A soil sensor is lowered by a vertical rail at one side of a robot, and this part joins the two. Measure from the rail's lower end, on the centre line of its mounting face: x toward the sensor, y forward, z up. The rail has M3 threads at z 5 and 25. The sensor's back is at y 34, centred on x 49, and takes two M3 screws 18 apart at z 14. A push rod drives the part by an M3-threaded pin at y −11, z 21; the pin seats at x 8 and the rod sweeps past 1.1 mm beyond that face. Soil pushes the sensor up with 30 N. A deck lies at z 35. Ten a year, in wet soil.

Rail, rod and sensor lie in three different planes, and each needs real thread depth or a stiff seat. One piece milled from 6061-T6 gives all of that without joints, and anodising suits the wet soil.

Seen from above it is a cranked shape of constant height, so one outline is milled from one side. An 8 mm leg lies on the rail, a beam 9 mm thick runs across, and a pad carries the sensor. The height of 30 takes both rail screws and the pin, and stays 5 mm under the deck. Bending is slight: 30 N × 41 mm on 9 × 30 mm is about 1 MPa.

The rail screws are countersunk, because the rod passes 1.1 mm above their heads. The pin's thread goes through the full 8 mm. The sensor's threads are blind, 8 deep.

The model, in FreeCAD:

```python
"""Probe arm. Reaches from the rail across to the probe.

x and y run opposite to the brief's, and z is the same; the brief's datum lies at (54, -69, 0) here.
"""

import math
import FreeCAD as App
import Part
from FreeCAD import Vector

SHEET = 2  # every plate and bracket
CLEAR = {2.5: 2.9, 3: 3.4, 4: 4.5, 5: 5.3, 8: 8.4}  # clearance holes by thread
SINK = {3: 6.72, 4: 8.96}  # the heads of ISO 10642
HULL_X = 66
END_PLAY = 0.1
BUSH_FLANGE_T = 1
PIVOT_GAP = BUSH_FLANGE_T + END_PLAY
PIN_THREAD = 3
STUD_COLLAR = 6
SPACED_GAP = STUD_COLLAR + PIVOT_GAP
EYE_R = 6
HOUSING_TAP_DEPTH = 8
CRANK_Y, CRANK_Z, CRANK_R, PROBE_ROD_L, CRANK_OFFSET = -114, 172, 38, 120, 56  # an offset crank, for a stroke of 88
RAIL_Y = -69
RAIL_BOTTOM = 91
RAIL_X = HULL_X - SHEET - 10  # the rail's underside
RAIL_HOLES = [5 + 20 * k for k in range(6)]
PROBE_ROD_X = RAIL_X - SHEET - SPACED_GAP  # the rod's face toward the crank
PROBE_ARM_X, PROBE_ARM_H = PROBE_ROD_X + PIVOT_GAP, 30
PROBE_PIN_Y, PROBE_PIN_Z = CRANK_Y + CRANK_OFFSET, CRANK_Z - math.sqrt((PROBE_ROD_L - CRANK_R) ** 2 - CRANK_OFFSET**2)
PROBE_X, PROBE_BACK, PROBE_Z, PROBE = 5, -103, 88, (28, 14, 32)  # body
PROBE_SCREWS = [(-9, 17), (9, 17)]
PROBE_BEAM, PROBE_ARM_R = (-93, -84), 6.5
X = Vector(1, 0, 0)
Y = Vector(0, 1, 0)


def outline(*corners):
    """A polygon of (x, y, corner radius)."""
    points = [Vector(x, y, 0) for x, y, radius in corners]
    arcs = []
    for i, (x, y, radius) in enumerate(corners):
        point = points[i]
        before = (points[i - 1] - point).normalize()
        after = (points[(i + 1) % len(points)] - point).normalize()
        half = before.getAngle(after) / 2
        reach = radius / math.tan(half)
        middle = (before + after).normalize() * (radius / math.sin(half) - radius)
        arcs.append((point + before * reach, point + middle, point + after * reach))
    edges = []
    for i, (start, middle, end) in enumerate(arcs):
        edges.append(Part.LineSegment(arcs[i - 1][2], start).toShape())
        edges.append(Part.Arc(start, middle, end).toShape())
    return Part.Face(Part.Wire(edges))


def probe_arm_outline():
    left, right = PROBE_X - PROBE[0] / 2, PROBE_X + PROBE[0] / 2
    back = PROBE_PIN_Y + EYE_R
    return outline((RAIL_X, PROBE_BEAM[0], 3), (RAIL_X, back, 1), (PROBE_ARM_X, back, 1), (PROBE_ARM_X, PROBE_BEAM[1], PROBE_ARM_R), (right - 6, PROBE_BEAM[1], 10), (left, PROBE_BEAM[0], 3), (left, PROBE_BACK, 1),
                   (right, PROBE_BACK, 1), (right, PROBE_BEAM[0], PROBE_ARM_R))


arm = probe_arm_outline().extrude(Vector(0, 0, PROBE_ARM_H))
holes = []
for z in RAIL_HOLES[:2]:  # the rod passes over these screws
    place = Vector(PROBE_ARM_X, RAIL_Y, z)
    holes.append(Part.makeCylinder(CLEAR[3] / 2, RAIL_X - PROBE_ARM_X, place, X))
    holes.append(Part.makeCone(SINK[3] / 2, 0, SINK[3] / 2, place, X))
holes.append(Part.makeCylinder(PIN_THREAD / 2, RAIL_X - PROBE_ARM_X, Vector(PROBE_ARM_X, PROBE_PIN_Y, PROBE_PIN_Z - RAIL_BOTTOM), X))
for x, z in PROBE_SCREWS:
    holes.append(Part.makeCylinder(3 / 2, HOUSING_TAP_DEPTH, Vector(PROBE_X + x, PROBE_BACK, PROBE_Z + z - RAIL_BOTTOM), Y))
for hole in holes:
    arm = arm.cut(hole)

result = arm.removeSplitter()
Part.show(result)
```
